Three keys on a monitor are pressed through this cover. The electronics behind are live at up to 690 V, so it insulates the finger. We need 20,000 a year.

Positions are X and Y on the housing's front, heights from that face:

- The face is flat within X ±34 and below Y 29.
- A display bezel, 0.4 mm high, fills X −14.3 to 4, Y −6 to 15, and must stay visible.
- Plungers of 3.5 mm diameter stand 0.6 mm high at (12, 9.8), (12, −0.8) and (23, 4.5). Each travels 0.25 mm.
- The user should find the keys by touch.
- It is fixed to the face without screws, and may not lift beside the display.

Insulation rules out separate key caps with gaps round them. One polyester sheet, 0.28 mm thick, runs unbroken over all three keys and is thin enough to flex by 0.25 mm.

The sheet is embossed hot over a form. Each key becomes a pillow 0.6 mm high with an 8.5 mm square top and 45 degree flanks. The plunger's end just meets the underside of the pillow, so there is no dead travel, and the finger feels the edge.

The film covers 62 × 38.5 mm. Its display opening fits round the bezel with 0.1 mm of play, which also positions the film when it is stuck down. A small upright rim is left round the opening, where the tall part of the embossing is trimmed off. Between the opening and the nearest keys there is a flat web of 3 mm for the adhesive.

The part in CadQuery (millimetres):

```python
"""Key film. A membrane that is unbroken over its three embossed keys: it insulates the finger from the live board."""

import cadquery as cq

FILM, FILM_T, BEZEL = (-31, 31, -12, 26.5), 0.28, (-14.3, 4, -6, 15)  # the film is bonded on a web of 3 between bezel and keys
KEY = 8.5
KEY_RISE = 0.6
KEYS = [(12, 9.8), (12, -0.8), (23, 4.5)]


def block(u0, u1, v0, v1, height):
    return cq.Workplane("XY", origin=(u0, v0, 0)).rect(u1 - u0, v1 - v0, centered=False).extrude(height)


def film_opening(height, gap=0.1):
    return block(BEZEL[0] - gap, BEZEL[1] + gap, BEZEL[2] - gap, BEZEL[3] + gap, height)


key_pillows = (
    cq.Workplane("XY")
    .pushPoints(KEYS)
    .rect(KEY + 2 * KEY_RISE, KEY + 2 * KEY_RISE)
    .extrude(KEY_RISE, taper=45)
)

film = (
    block(*FILM, FILM_T)
    .union(film_opening(FILM_T + KEY_RISE, 0.1 + FILM_T))
    .cut(film_opening(FILM_T + KEY_RISE))
    .union(key_pillows.translate((0, 0, FILM_T)))
    .cut(key_pillows)
)

result = film
```
